- Hangs a drone's parcel box from two rails; one saddle near each end of the rails.
- Measured from the middle of the box's roof, mm.
- Rails: two level tubes, 12 outside, at y = ±50, 13 above the roof. They are pushed through after the box is lifted into place.
- Box roof: 2 mm plastic sheet with a metal bar beneath; M4 bolts at y = ±72.
- Along the rails, a hanger plate stands 0.3 from the saddle's inner face and keeps the box from shifting. The rail ends 18.7 beyond that face.
- Load: 180 N upward pull from the rails on one saddle, in a 3 g landing with a 5 kg parcel right below it.
- Vibration, rain, salt air.
- Yearly need: 120.

The saddle has to join two round rails to a flat roof at four points, with small loads. At 120 a year I print it in PA12, which needs no tool and slides on the rails without scratching their finish.

A foot 160 mm long and 8 mm thick lies on the roof and spreads the pull between the two bolts. Two blocks, 24 mm wide, rise from it to 25 mm above the roof, with 12.2 mm eyes for the rails. Each eye has 5.9 mm of nylon at its sides and above. Half of 180 N over two walls of 5.9 × 16 mm is about 0.5 MPa. The foot works harder: each rail pulls 22 mm inside its bolt, and 90 N × 22 mm on a section 16 wide and 8 thick is about 12 MPa. PA12 bears over 40 MPa for the moment of a landing. At 1 g the foot sees only 4 MPa, so creep is no worry.

The saddle is 16 mm thick along the rails, which leaves 2.7 mm of rail beyond it and gives a broad face against the hanger plate. Fillets of 10 mm round the tops of the blocks.

The part in OpenSCAD (millimetres):

```openscad
// Box saddle. z = 0 is the top of the roof; x runs along the rails from the middle of the saddle's thickness, 97.3 from the middle of the roof.

$fn = 96;

CLEAR_4 = 4.5;  // ISO 273 medium hole
ARM_HEIGHT = 540;
RAIL_D = 12;
RAIL_HOLE = 12.2;
RAIL_Y = 50;
RAIL_Z = -140;
SADDLE_T = 16;
BOX_BOLT_Y = 72;
SADDLE_FOOT = 8;
BOX_H = 236;
BOX_Z = 151;

eye = ARM_HEIGHT + RAIL_Z - BOX_Z - BOX_H;
eps = 0.1;

// Rectangle standing on y = 0, with its top corners rounded
module round_top(width, height, r) {
    hull() {
        translate([-width / 2, 0])
            square([width, 1]);
        for (side = [-1, 1])
            translate([side * (width / 2 - r), height - r])
                circle(r);
    }
}

module profile() {
    difference() {
        // Fillets between the foot and the rail eyes
        offset(r = -3) offset(delta = 3) {
            round_top(2 * BOX_BOLT_Y + 16, SADDLE_FOOT, 3);
            for (y = [-RAIL_Y, RAIL_Y])
                translate([y, 0])
                    round_top(2 * RAIL_D, eye + RAIL_D, 10);
        }
        for (y = [-RAIL_Y, RAIL_Y])
            translate([y, eye])
                circle(d = RAIL_HOLE);
    }
}

difference() {
    rotate([90, 0, 90])
        linear_extrude(SADDLE_T, center = true)
            profile();
    for (y = [-BOX_BOLT_Y, BOX_BOLT_Y])
        translate([0, y, -eps])
            cylinder(d = CLEAR_4, h = SADDLE_FOOT + 2 * eps);
}
```
